Please draw the spool that winds one line in while it pays another out, for the drive of a powered glove; 20 a year.

Zero is the middle of the inner bearing, and the outer one is at 18 mm. Both are 5 x 11 x 4 mm and go on from the ends. A coupling with a 5 mm bore grips the shaft between -11 and -4.5 mm, and has a set screw to fix the angle. The lines are 0.8 mm thick and leave in planes at 5 and 9 mm. A 3 mm pin runs parallel to the axis, 11.3 mm from it, with a rubber roller on each winding.

The gearmotor gives 1.5 N m at most and 450 degrees a second. Each line must move 50 mm within a second, and the first must pull at least 200 N. Lines must not chafe or slip off.

Speed and pull bracket the drum. 50 mm in a second need a winding diameter of at least 12.7 mm; 200 N from 1.5 N m allow at most 15 mm. A 12.5 mm drum with its line winds at 13.3 mm, which gives 226 N, and 50 mm in 0.96 s.

Two drums, 3 mm wide, lie between three flanges of 19 mm, which pass the pin with 0.3 mm to spare. Each line's knot is sunk in a hole, 2.5 mm wide and 3.5 mm deep, clear of the roller and of the line's own turns.

The shaft is the weak place: across the coupling's flat it is 4.5 mm thick, and 1.5 N m give up to 84 MPa of shear there, so I take 7075-T6. Drums and journals are turned in one chucking, which keeps them true. The seats are 5.005 mm for a light press. The coupling's end is 4.97 mm, so the bearing slides over it, and has a 0.5 mm flat for the set screw. The mouths of the lines' holes are then rounded by hand to about 0.3 mm and polished, since the lines bend over them. Tumbling would hardly reach them between the flanges, and would wear the seats, whose press is only about 0.005 mm.

The model, in build123d:

```python
"""Spool, along z. The brief's zero, the middle of the inner bearing, is at z = 37.5 here.
The flexor, the brief's first line, winds on the inner drum while the extensor runs off the outer one."""

from build123d import *

LEAD_IN = 0.4
COUPLING_Y = 19
COUPLING_L = 14
FLAT = 0.5
BLOCK_Y = (33.5, 53.5)
BLOCK_T = 6
BEARING = (5, 11, 4)  # MR115ZZ
JOURNAL_D = 5.005
SPOOL_END_D = 4.97
LINE_HOLE = 1.7
KNOT_D = 2.5
KNOT_DEPTH = 3.5
JOURNAL_Y, COLLAR_D, COLLAR_L, SPOOL_FLANGE_D, SPOOL_FLANGE_T, DRUM_D, DRUM_W = (26.5, 58.5), 6.4, 0.5, 19, 1, 12.5, 3
LANE_Y = {lane: BLOCK_Y[0] + BLOCK_T + COLLAR_L + k * (SPOOL_FLANGE_T + DRUM_W) - DRUM_W / 2 for k, lane in enumerate(("flexor", "extensor"), 1)}
UP = (Align.CENTER, Align.CENTER, Align.MIN)


def spool_steps():
    """(diameter, from, to) along the spool."""
    flange, drum = (SPOOL_FLANGE_D, SPOOL_FLANGE_T), (DRUM_D, DRUM_W)
    seat = BLOCK_Y[0] + BLOCK_T - BEARING[2]
    steps = [(SPOOL_END_D, JOURNAL_Y[0], seat), (JOURNAL_D, seat, seat + BEARING[2])]
    for d, length in ((COLLAR_D, COLLAR_L), flange, drum, flange, drum, flange):
        steps.append((d, steps[-1][2], steps[-1][2] + length))
    return [*steps, (COLLAR_D, steps[-1][2], BLOCK_Y[1]), (JOURNAL_D, BLOCK_Y[1], JOURNAL_Y[1])]


with BuildPart() as spool:
    for d, begin, end in spool_steps():
        with Locations((0, 0, begin)):
            Cylinder(d / 2, end - begin, align=UP)
    chamfer(spool.edges().filter_by(GeomType.CIRCLE).filter_by(lambda edge: edge.arc_center.Z in JOURNAL_Y), LEAD_IN)
    with Locations((0, BEARING[0] / 2 - FLAT, COUPLING_Y)):
        Box(BEARING[0], 1, COUPLING_L, align=(Align.CENTER, Align.MIN, Align.MIN), mode=Mode.SUBTRACT)
    with Locations(*[Plane((0, DRUM_D / 2, y), z_dir=(0, 1, 0)) for y in LANE_Y.values()]):
        CounterBoreHole(LINE_HOLE / 2, KNOT_D / 2, KNOT_DEPTH)  # the line's knot is sunk, clear of the roller and of its own turns

result = spool.part
```
